We need 500 a year of a shaft half that holds one side of a robot's elbow and, further out, the link that keeps the wrist level. Measured rightward from the arm's middle plane, it meets these neighbours: a spacer with a 70.3 mm bore that ends at 56 mm and must be centred; a tapered bearing's inner ring, 70 mm bore, from 56 to 81 mm; an 85 mm lip seal from 85 to 97 mm; the lower arm's ear, 90 mm bore, from 102 to 150 mm; and two roller bearings of 65 mm bore, from 174 to 220 and from 242 to 288 mm, with a ring between them. Their inner rings' rims are 79 mm across. An M20 tie rod runs through the whole elbow and clamps everything from the outer end through a cap. A levelling rod pulls on the link with 12.6 kN at 390 mm.

The levelling rod pulls well outside the bearings, so bending at the inner roller bearing's shoulder decides: 12.6 kN × 216 mm = 2.7 kNm. A 65 mm seat with a 22 mm bore takes that at 102 MPa, which 42CrMo4 bears in either direction. But in a sharp corner at that shoulder, such bending would start a crack. So the corner has a radius of 0.8 mm, which clears the ring's 1.1 mm chamfer; the stress there peaks near 2.5 × 102 = 255 MPa, which quenched and tempered 42CrMo4 still bears.

The shaft is turned and drilled from bar, and its seats are ground. One long seat of 65.02 mm carries both roller bearings and the ring between them. They stop on a 78 mm shoulder, just inside the rings' rims. The seat ends at 287.5 mm, half a millimetre short of the outer ring's face, so the cap presses on the ring and not on the shaft.

Inward follow a 116 mm collar outside the ear, 90.05 mm pressed into it, 85 mm for the seal and 70.02 mm for the tapered bearing. The tip reaches 8 mm into the spacer and centres it. The 22 mm bore passes the M20 freely.

The model, in CadQuery:

```python
"""Right journal. Z is 0 in the arm's middle plane and points left, so distances to the right are negative here."""

import cadquery as cq

FORK_IN = 102
FORK_OUT = 150
LINK_HUB_Z = (-290, -172)
# bearings: (d, outer, wide); C3 clearance where both rings are pressed
LINK_ROLLER = (65, 100, 46)  # sealed double-row roller bearing SL04 5013 C3
ELBOW_TAPER = (70, 110, 25)  # tapered roller bearing 32014 X
ELBOW_SEAL = (85, 110, 12)
CLEAR = {3: 3.4, 4: 4.5, 5: 5.5, 6: 6.6, 8: 9, 10: 11, 12: 13.5, 16: 17.5, 20: 22, 24: 30}
TIGHT = 0.05
SEAT = 0.02
JOURNAL_D = 90
ELBOW_SEAT = 56
ELBOW_RING, LINK_RINGS = ELBOW_SEAT + ELBOW_TAPER[2], (LINK_HUB_Z[0] + 2, LINK_HUB_Z[1] - 2 - LINK_ROLLER[2])
JOURNAL_TIP, LINK_SHOULDER = ELBOW_SEAT - 8, 78  # the journals' tips centre the spacer
CORNER_R = 0.8  # between the roller bearings' seat and its shoulder; clears the ring's 1.1 chamfer

# steps: (diameter, where it ends)
start = LINK_RINGS[0] + 0.5
outside = [
    (LINK_ROLLER[0] + SEAT, LINK_HUB_Z[1] - 2),
    (LINK_SHOULDER, -FORK_OUT - 12),
    (116, -FORK_OUT),
    (JOURNAL_D + TIGHT, -FORK_IN),
    (ELBOW_SEAL[0], -ELBOW_RING),
    (ELBOW_TAPER[0] + SEAT, -JOURNAL_TIP),
]
inside = [(CLEAR[20], -JOURNAL_TIP)]  # the levelling rod's 12.6 kN bend it to 102 MPa
chamfer = 1


def contour(start, steps, size, side=1):
    """(radius, height) along a stepped shaft (side 1) or bore (side -1), with every outside corner chamfered."""
    points, diameters = [], [None, *(d for d, _ in steps), None]
    for (d, end), before, after in zip(steps, diameters, diameters[2:]):
        c0, c1 = (size if other is None or side * (d - other) > 3 * size else 0 for other in (before, after))
        points += [(d / 2 - side * c0, start), (d / 2, start + c0), (d / 2, end - c1), (d / 2 - side * c1, end)]
        start = end
    return [p for p, before in zip(points, [None] + points) if p != before]


seat, shoulder = outside[0]  # diameter, and where it ends
reach = seat / 2 + 1

result = (
    cq.Workplane("XZ")
    .polyline(contour(start, outside, chamfer) + contour(start, inside, chamfer, -1)[::-1])
    .close()
    .revolve(360, (0, 0, 0), (0, 1, 0))
    .edges(cq.selectors.BoxSelector((-reach, -reach, shoulder - 0.1), (reach, reach, shoulder + 0.1), boundingbox=True))
    .fillet(CORNER_R)
)
```
